2,400 a year: the travelling nut that bends a finger of a prosthetic hand.

It runs on a stainless M3 x 0.6 screw, inside an aluminium guide of 6.5 mm bore. A slot 4.6 mm wide along one side of the guide is open to the palm. Through this slot the nut pulls a forked link on a 2 mm pin, whose axis lies 4.2 mm from the screw's. The fork is 4.2 mm wide over all, with a 2.0 mm gap, and its eyes have a radius of 2.3 mm.

The screw pulls with up to 210 N, and the link leans up to 13° from the screw. Travel is 20 mm in about a second, many times a day, greased and under a glove. At the ends of travel the guide leaves 2.9 mm above the pin's axis, on the link's side, and 5.9 mm below it. The slot ends sooner, 4.5 mm below it. The screw is slender, so spare it from bending. The link is the finger's fuse: under a knock or a heavy load it breaks at 0.9 kN, and the nut must outlast it.

A nut that slides on aluminium and turns against stainless steel wants a bearing metal, so it is phosphor bronze, milled from bar.

The link pulls 4.2 mm off the screw's axis. That tries to tip the nut with up to 0.88 N m, and the slender screw must not resist it. The link's lean adds only a side pull of about 50 N. The round body is therefore made as long as the travel allows, 8 mm, and 6.44 mm across for 0.06 mm of play in the guide. A counterbore of 3.2 mm, 3.5 deep, keeps the thread to the upper 4.5 mm. The guide then takes most of the tilt. The 7.5 turns left have about 20 mm² of flank, so 210 N presses with 10.5 MPa. The 0.9 kN at which the link breaks press the thread with 45 MPa, and the lug at its pin, 1.9 by 2 mm, with 237 MPa. Hard-drawn phosphor bronze yields at about 400 MPa, so the link goes first.

A key 4.3 mm wide runs in the 4.6 mm slot and stops the nut from turning. Above the key the lug thins to 1.9 mm to enter the fork, and the flanks are cut back to a 2.5 mm radius so that the link's eyes can swing.

The part in CadQuery (millimetres):

```python
"""Finger nut."""

import cadquery as cq

M3 = 3
PIN_RUN = 2.03
LEAD_IN = 0.3
SCREW_Y = 5.5
NUT_PIN_Y = 9.7
GUIDE_D = 6.5
GUIDE_PLAY = 0.06
NUT_ENDS, NUT_KEY, NUT_LUG_W, LUG_REACH, EYE_ROOM = (-5.5, 2.5), (4.3, -3.7), 1.9, 2.1, 2.5  # along the screw from the pin; the key's width and lower end
NUT_BORE_D, NUT_BORE_L = 3.2, 3.5  # a counterbore keeps a nut's thread shorter than its guide, which so takes the clevis's tilt off the screw

pin = NUT_PIN_Y - SCREW_Y

# a round nut with eased ends, and a rib out to the pin
rib = cq.Workplane("XY", origin=(0, 0, NUT_KEY[1])).box(
    NUT_KEY[0], pin + LUG_REACH, NUT_ENDS[1] - NUT_KEY[1], centered=(True, False, False)
)
nut = (
    cq.Workplane("XY", origin=(0, 0, NUT_ENDS[0]))
    .circle((GUIDE_D - GUIDE_PLAY) / 2)
    .extrude(NUT_ENDS[1] - NUT_ENDS[0])
    .edges("%CIRCLE")
    .chamfer(LEAD_IN)
    .union(rib)
    .faces("<Z")
    .workplane()
    .cboreHole(M3, NUT_BORE_D, NUT_BORE_L)
)
nut = nut.cut(cq.Workplane("YZ", origin=(0, pin, 0)).circle(PIN_RUN / 2).extrude(15, both=True))

for side in (-1, 1):  # room for the clevis's eyes
    room = (
        cq.Workplane("XY")
        .box(3, 6 + 2 * EYE_ROOM, 6 + 2 * EYE_ROOM)
        .edges("|X")
        .fillet(EYE_ROOM)
        .translate((side * (NUT_LUG_W + 3) / 2, pin + 3, 3))
    )
    nut = nut.cut(room)

result = nut
```
